Design the layer between a 370 g desk globe and a polished desk. It goes on the flat underside of a varnished wooden base, flat out to 85 mm diameter. At the centre is an 18 mm recess with a nut that must still be reachable with a socket spanner after this part is on. The globe balances 83 mm above the desk and 5 mm off centre, and must not tip on a 15 degree slope. Yearly need: 20,000.

Felt protects the polish, and a self-adhesive sheet needs no separate gluing. The shape is a plain ring that a steel-rule die cuts in one stroke.

Its outer edge is where the globe would tip. On a 15 degree slope the weight moves 83 x tan 15 = 22 mm, plus the 5 mm offset, so the radius must exceed 27 mm. At 80 mm across the radius is 40, which gives about 23 degrees. It also stays 2.5 mm inside the edge of the flat, so the rim is fully stuck down and hardly seen.

The 18 mm hole matches the recess and leaves the spanner's way free. The thickness is 1 mm.

The part in OpenSCAD (millimetres):

```openscad
// Pad.

$fn = 96;

recess_d = 18;
pad_d = 80;
pad_t = 1;

eps = 0.01;

difference() {
    cylinder(d = pad_d, h = pad_t);

    // lets a socket spanner reach the nut
    translate([0, 0, -eps])
        cylinder(d = recess_d, h = pad_t + 2 * eps);
}
```
